Some bays of an otherwise open bookcase get a closing panel at the rear, which also keeps the frame from racking. Zero is the bay's lower left corner, where the side meets the lower shelf.

The bay is 323.6 mm high. Rebates, 6 deep from the rear, run round it. They reach 6.5 beyond the opening at the left, top and bottom. On the right, a divider leans 13° outwards; its rebate ends at 667.4 from zero at the lower shelf's face and 742.1 at the upper's. One bay in each case is as described and two are mirror images.

The panel must lie flush with the rear, show no fixing, and take a 200 N push from a hand. It is lacquered white with the case, in a dry room. Three go into each case, so 900 a year, without dedicated tooling.

A 6 mm MDF panel fills the rebates flush. I make it 0.5 mm smaller than they are on every edge, so it drops in without trimming; the gap is filled before lacquering. It measures 671.5 mm along the foot, 749.0 along the head and 335.6 high.

That leaves a 6 mm glue land on all four edges, with no pins to hide. The land is about 2,100 x 6 = 12,600 mm², so a 200 N push puts only 0.016 MPa on the glue. Glue all round also lets the panel work in shear when the frame is pushed sideways.

Both faces are plain and no edge is shaped, so the same panel turned over fits the mirrored bays. One outline then serves all 900. It is cut on a router, and the sloping edges let panels nest head to tail on the sheet.

The model, in CadQuery:

```python
"""Back."""

from math import cos, radians, tan
import cadquery as cq

WIDTH = 1200
HEIGHT = 1800
FRAME = 30  # thickness of the sides, top and bottom
BOARD = 18  # thickness of the shelves and dividers: the next stock sheet above 16
TIERS = 5  # numbered from 0 at the bottom; deck n is the floor of tier n
LEAN = 13  # of the dividers, from upright
FOOT_X = 100  # from the case's middle to a divider's foot
BACK = 6  # thickness; glued into rebates, flush with the rear of the case
LAP = 6.5  # depth of rebates and grooves: a shelf with a back above and below keeps a ledge of 5
PLAY = 0.5  # round a back, filled before the lacquer
PLINTH_H = 45
GLIDE_H = 5
SLOPE = tan(radians(LEAN))
SPAN = WIDTH - 2 * FRAME
CASE_Z = GLIDE_H + PLINTH_H
CASE_H = HEIGHT - CASE_Z
TIER = (CASE_H - 2 * FRAME - (TIERS - 1) * BOARD) / TIERS


def way(tier):
    """1 where the divider stands and leans to the right, -1 to the left."""
    return (-1) ** tier


def divider_x(tier, z):
    """The divider's mid-plane at z above the tier's floor."""
    return way(tier) * (FOOT_X + z * SLOPE)


def back_outline():
    """A back for a divider on the right, from the case's middle and the tier's floor."""
    low, high, left = PLAY - LAP, TIER + LAP - PLAY, PLAY - LAP - SPAN / 2
    short = (BOARD / 2 - LAP + PLAY) / cos(radians(LEAN))
    return [(left, low), (divider_x(0, low) - short, low), (divider_x(0, high) - short, high), (left, high)]


result = cq.Workplane("XY").polyline(back_outline()).close().extrude(BACK / 2, both=True)
```
